This piece leads a wick to the atomizer disc of a misting fan and clamps the disc's seal. Forward counts from the neck's joint plane, height from its shoulder. The wick, 6.5 mm with a flat 1 mm ahead of its axis, rises 10.85 mm forward out of a 9.2 mm pipe that ends at height 6.2 and carries a 9 × 1.5 mm O-ring at 5.2. Below the ring the pipe widens to 11.1 mm at height 4.2, and the collar that it stands on ends at 3.2. The seal is a ring of 20 mm, 3 mm thick, to be squeezed to 2.5 mm against a face centred 11.2 mm forward at height 18.1; its axis points forward, 33° above level. Two screw posts end 7 mm forward, at 14.2 mm left and right and height 16. A circuit board begins 1 mm forward, and the neck's inside radius is 18.4 mm. An upright battery cell, 18.6 mm thick but up to 19 mm in some packs, has its axis 5.5 mm behind the joint plane and ends at about height 7. Water stands inside, electronics close behind. Pipe and seal must not force each other's position. Quantity: 200,000 a year.

Two seals set two positions, so one of them must slide. At the foot a bell with an 11.5 mm bore slips over the pipe's O-ring and squeezes it by 23% (1.15 mm for a 1.5 mm cord). The bell can shift a little along the pipe without losing that seal, but only 0.2 mm down, where its foot at height 3.4 meets the collar. Sideways the pipe's 11.1 mm shoulder leaves it 0.2 mm as well. Past that, pipe and seal would force each other after all, so the screw posts must place the bell that closely.

At the top a cup tilted by 33° takes the 20 mm ring. Its floor lies 2.5 mm behind the pressing face, which gives the 17% squeeze. Between them runs the wick's way, with a flat that keeps the bevelled wick turned to the disc.

Two ears carry the screws. The seal's axis passes the screws' height within 0.6 mm where the ears meet their posts, so clamping hardly tilts the cup. The back is cut flat 2.2 mm ahead of the joint plane, which leaves 1.2 mm to the board. Its tightest spot is lower down: the bell's back lies 4.1 mm ahead of the joint plane and clears the cell by only 0.3 mm, or a 19 mm one by 0.1 mm.

I mould it in ABS. The tool parts on the cup's slanted back, so one half forms the whole seal seat without a split line. One slide draws the bell.

The part in FreeCAD (millimetres):

```python
"""Retainer. Bell, pipe and cup that bring the wick to the disc and clamp the seal against its pressing face. Forward is -Y"""

import math
import FreeCAD as App
import Part
from FreeCAD import Vector

LONG_DRAFT = 0.6
FAN_H = 74
HEAD_R = 45
FRONT = 10
FACET_ANGLE = 33
OUTLET_H = 20.8
SEAL_D = 20
CUP_D, CUP_RIM, CUP_FLOOR, CUP_BACK, CUP_Y = 22.3, 5.9, 7.4, 8.6, -2.2
WICK_Y = -10.85
WICK_FLAT = 1
WICK_BORE, WICK_PLAY = 7.2, 0.25
PIPE_D, BELL_D, BELL_BORE, BELL_H, BELL_DEPTH, BELL_SLOPE, WEB_T = 9.6, 13.5, 11.5, 3.4, 3, 12, 3.6  # the bell slides over the O-ring of the collar's pipe
CLEAR_D = 2.2
POST_D = 4.4
EAR_SCREWS, EAR_Y, EAR_T, BRIDGE_T = [(x, 16) for x in (-14.2, 14.2)], -7, 3.4, 2.8  # on the line of the disc seal's force


def slope(degrees):
    return math.tan(math.radians(degrees))


CREASE_H = FAN_H - HEAD_R
OUTLET = App.Placement(
    Vector(0, -FRONT - (CREASE_H - OUTLET_H) * slope(FACET_ANGLE), OUTLET_H),
    App.Rotation(Vector(1, 0, 0), 90 - FACET_ANGLE),
)


def offset(plane, distance):
    """A plane moved along its normal."""
    return plane * App.Placement(Vector(0, 0, distance), App.Rotation())


def behind(plane):
    """A block that fills the space behind a plane."""
    block = Part.makeBox(200, 200, 100, Vector(-100, -100, -100))
    block.Placement = plane
    return block


def cup_outline(depth, d, longer, up, seam):
    """An oval of the retainer's cup, at a depth behind OUTLET, a plane 4.9 mm ahead of the face that presses on the seal."""
    oval = Part.Ellipse(Vector(0, 0, 0), (d + longer) / 2, d / 2).toShape()
    turn = App.Rotation(Vector(0, 0, 1), seam)
    oval.Placement = OUTLET * App.Placement(Vector(0, up, -depth), turn)
    return Part.Wire([oval])


def column(d, top):
    """A round column with a web to the front, from the bell's foot up to a plane."""
    post = Part.makeCylinder(d / 2, 2 * OUTLET_H, Vector(0, WICK_Y, BELL_H))
    web = Part.makeBox(d, WEB_T, 2 * OUTLET_H, Vector(-d / 2, WICK_Y - WEB_T, BELL_H))
    return post.fuse(web).common(behind(top))


def wick_way():
    """The bell's bore, and the wick's keyed way from there up to the seal's seat"""
    roof, r = BELL_H + BELL_DEPTH, BELL_BORE / 2
    flat = WICK_FLAT + WICK_PLAY + 0.15
    key_foot = Vector(-WICK_BORE, WICK_Y - flat, roof)
    key = Part.makeBox(2 * WICK_BORE, 2 * WICK_BORE, 2 * OUTLET_H, key_foot)
    key.rotate(key_foot, Vector(1, 0, 0), -LONG_DRAFT)
    way_r = WICK_BORE / 2 + 0.1
    way = Part.makeCone(way_r, way_r - OUTLET_H * slope(LONG_DRAFT), OUTLET_H, Vector(0, WICK_Y, roof))
    way.rotate(Vector(0, WICK_Y, roof), Vector(0, 0, 1), -90)  # the seam goes to the front, where the key cuts it off
    way = way.common(key)
    profile = [(0, BELL_H), (r + 0.3, BELL_H), (r + 0.02, BELL_H + 0.6), (r - 0.02, roof), (0, roof), (0, BELL_H)]
    bore = Part.Face(Part.makePolygon([Vector(px, WICK_Y, pz) for px, pz in profile])).revolve(
        Vector(0, WICK_Y, 0), Vector(0, 0, 1), 360
    )
    return way.fuse(bore)


(x, h), shear = EAR_SCREWS[1], slope(FACET_ANGLE)
longer = (CUP_FLOOR - CUP_RIM) * shear
bell_top = App.Placement(
    Vector(0, WICK_Y + BELL_D / 2, BELL_H + BELL_DEPTH + 1.2),
    App.Rotation(Vector(1, 0, 0), -BELL_SLOPE),
)

# drawn out to the front, so that one half of the mould forms all of it
seat = Part.makeLoft([
    cup_outline(CUP_FLOOR, SEAL_D - 0.1, 0, 0, 0),
    cup_outline(CUP_RIM, SEAL_D + 0.1, longer, -longer / 2, 90),
], True)

# its seam is at the bottom, inside the bell
cup = Part.makeLoft([
    cup_outline(CUP_RIM, CUP_D, longer, -longer / 2, -90),
    cup_outline(CUP_BACK, CUP_D + 0.2, longer, (CUP_BACK - CUP_RIM) * shear - longer / 2, -90),
], True)

# bridge between the ears
bridge_x, bridge_z = (CUP_D + 0.8) / 2, BRIDGE_T / 2
draft = (EAR_T + 3) * slope(LONG_DRAFT)
bridge = Part.makeWedge(
    -bridge_x, EAR_Y - 3, h - bridge_z, h - bridge_z + draft, -bridge_x + draft,
    bridge_x, EAR_Y + EAR_T, h + bridge_z, h + bridge_z - draft, bridge_x - draft,
)

ear_r, ear_root = (POST_D + 0.2) / 2, (CUP_D + 0.3) / 2
draft = EAR_T * slope(LONG_DRAFT)
ear = Part.makeWedge(
    ear_root, EAR_Y, h - ear_r, h - ear_r + draft, ear_root + draft,
    x, EAR_Y + EAR_T, h + ear_r, h + ear_r - draft, x,
).fuse(Part.makeCone(ear_r, ear_r - draft, EAR_T, Vector(x, EAR_Y, h), Vector(0, 1, 0), 180))
other_ear = ear.mirror(Vector(0, 0, 0), Vector(1, 0, 0))
screw_holes = [
    Part.makeCone(CLEAR_D / 2, CLEAR_D / 2 + draft, EAR_T, Vector(sx, EAR_Y, sz), Vector(0, 1, 0))
    for sx, sz in EAR_SCREWS
]

retainer = column(BELL_D, bell_top)
retainer = retainer.fuse(column(PIPE_D, offset(OUTLET, 0.4 - CUP_FLOOR)))
retainer = retainer.common(behind(offset(OUTLET, -CUP_RIM)))
for part in (cup, bridge, ear, other_ear):
    retainer = retainer.fuse(part)
for hole in screw_holes:
    retainer = retainer.cut(hole)
retainer = retainer.common(behind(App.Placement(Vector(0, CUP_Y, 0), App.Rotation(Vector(1, 0, 0), -90))))
retainer = retainer.cut(seat).cut(wick_way()).removeSplitter()

result = retainer
Part.show(result)
```
